This is a small plate that joins a horizontal rail to an upright post on a rover's rack, 12 a year.

Both members are 30 x 30 slotted profile. The rail's end butts squarely against the post, and their side faces are flush. Datum is the joint line, at the rail's mid-height. The post's slot runs upright, 15 mm behind the joint; the rail's slot runs along its mid-height. Slots are 8 mm wide and 9.5 mm deep, and take M6 nuts. A shelf panel lies on the rail's top, 15 mm above the datum, and may overlap the side face.

Four plates, one on each side of two such joints, hold a ledge that loads them with 14 N m altogether, bumps included. The other two sit on a post's outer face, over one upright slot. It's outdoors, and hands come near the edges.

Each joint takes 7 N m. The rail's lower edge bears on the post, 15 mm below the screws, so the two plates pull with 7,000 / 15 = 467 N, or 233 N each. That is a light load for M6 screws clamping in a slot.

The plate is 60 x 28 x 4 mm, laser-cut from 5052-H32, tumbled to take off the sharp edges, and powder coated. At 28 mm high it stays 1 mm below the rail's top, so the shelf panel lies on the rail and not on the plate.

Holes of 6.6 mm sit 15 mm either side of the joint, the first over the middle of the post's slot. A third hole lies in the middle.

The 4 mm thickness suits a stock M6 x 12 screw: 8 mm enters the slot, enough to pass through the nut, and it stops 1.5 mm short of the slot's floor.

The model, in build123d:

```python
"""Splice plate."""

from build123d import *

BAR = 30
HALF_BAR = BAR / 2
PLATE_L, PLATE_T = 60, 4
CLEAR = {3: 3.4, 4: 4.5, 5: 5.5, 6: 6.6, 8: 9}  # ISO 273, medium
CUT = Mode.SUBTRACT
size = (PLATE_L, BAR - 2)
t = PLATE_T
radius = 2
holes = [(CLEAR[6], [(-HALF_BAR, 0), (0, 0), (HALF_BAR, 0)])]

with BuildPart() as plate:
    with BuildSketch():
        RectangleRounded(*size, radius)
        for d, places in holes:
            with Locations(*places):
                Circle(d / 2, mode=CUT)
    extrude(amount=t)

result = plate.part
```
